- Closes the back of a rack module and holds its connectors. Datum: x = 0 centre line, z = 0 is 19 mm below the case's underside.
- Case: cover 56 mm wide outside, top at z 156, 3 mm corner radii.
- Input receptacle at z 56: 28.6 mm thread, 19 long; M3 screws on a 27 mm square. Output receptacle at z 97: 22.2 mm thread, 14.3 long; 23 mm square. Flanges inside. The plugs need 15.5 and 11 mm of free thread.
- 4 mm test jacks, 8 mm bush, at x ±9.5, z 122.
- Rotary switch, 6 mm bush, at x 0, z 140; its locating ring has a 2 mm tab, 6.4 mm below the axis.
- M3 screws into the frame at (±12.5, 30) and (-12.5, 140).
- A hand on a plug: 100 N backwards, down or sideways.
- 200 a year; bare metal wiped with alcohol.

The free thread decides the thickness: the output shell allows 14.3 - 11 = 3.3 mm. I take 3 mm aluminium 5052-H32, laser-cut and flat, which leaves 16 and 11.3 mm for the plugs.

With the flanges inside, nuts for their screws would sit outside, beside the coupling nuts. The eight holes are therefore tapped M3 in the plate, which gives six threads each, and the screws come from inside. A pull straight back presses the flange against the plate, so these screws carry none of it.

The cutouts are 29.4 and 23 mm, so the shells pass with 0.8 mm in diameter to spare. The web between the input cutout and each of its tapped holes is 2.9 mm, about the plate's own thickness.

A 2.4 mm hole under the switch takes the ring's tab and stops the body turning. The outline is 56 x 137 mm, with 3 mm upper corners, the same radius as the cover's. Frame screws have 3.6 mm clearance holes.

The part in CadQuery (millimetres):

```python
"""Rear panel."""

import cadquery as cq

PANEL_T = 3
PANEL_R = 1
CASE_W = 56
CASE_BOTTOM = 19
CASE_TOP = 156
COVER_T = 1
BEND_R = 2
M3_CLEAR = 3.6
INPUT = {"z": 56, "pitch": 27, "cutout": 29.4}  # insert 18-8
OUTPUT = {"z": 97, "pitch": 23, "cutout": 23}
FLANGE_TAP = 3
FLANGE_SCREWS = [(i * s["pitch"] / 2, s["z"] + k * s["pitch"] / 2) for s in (INPUT, OUTPUT) for k in (-1, 1) for i in (-1, 1)]
WALL_SCREWS, STAY_SCREW = [(-12.5, 30), (12.5, 30)], (-12.5, 140)
REAR_SCREWS = [*WALL_SCREWS, STAY_SCREW]
JACKS, JACK_HOLE = [(-9.5, 122), (9.5, 122)], 8.2  # 4 mm jacks 19 apart
SWITCH_Z = 140
BUSH_HOLE = 6.2
RING_TAB = 6.4
RING_HOLE = 2.4

panel = (
    cq.Workplane("XZ")
    .moveTo(0, (CASE_BOTTOM + CASE_TOP) / 2)
    .rect(CASE_W, CASE_TOP - CASE_BOTTOM)
    .extrude(PANEL_T)
    .edges("|Y and >Z")
    .fillet(BEND_R + COVER_T)
    .edges("|Y and <Z")
    .fillet(PANEL_R)
)

holes = (
    cq.Workplane("XZ")
    .pushPoints([(0, INPUT["z"])])
    .circle(INPUT["cutout"] / 2)
    .pushPoints([(0, OUTPUT["z"])])
    .circle(OUTPUT["cutout"] / 2)
    .pushPoints(FLANGE_SCREWS)
    .circle(FLANGE_TAP / 2)
    .pushPoints(REAR_SCREWS)
    .circle(M3_CLEAR / 2)
    .pushPoints(JACKS)
    .circle(JACK_HOLE / 2)
    .pushPoints([(0, SWITCH_Z)])
    .circle(BUSH_HOLE / 2)
    .pushPoints([(0, SWITCH_Z - RING_TAB)])
    .circle(RING_HOLE / 2)
    .extrude(PANEL_T)
)

result = panel.cut(holes)
```
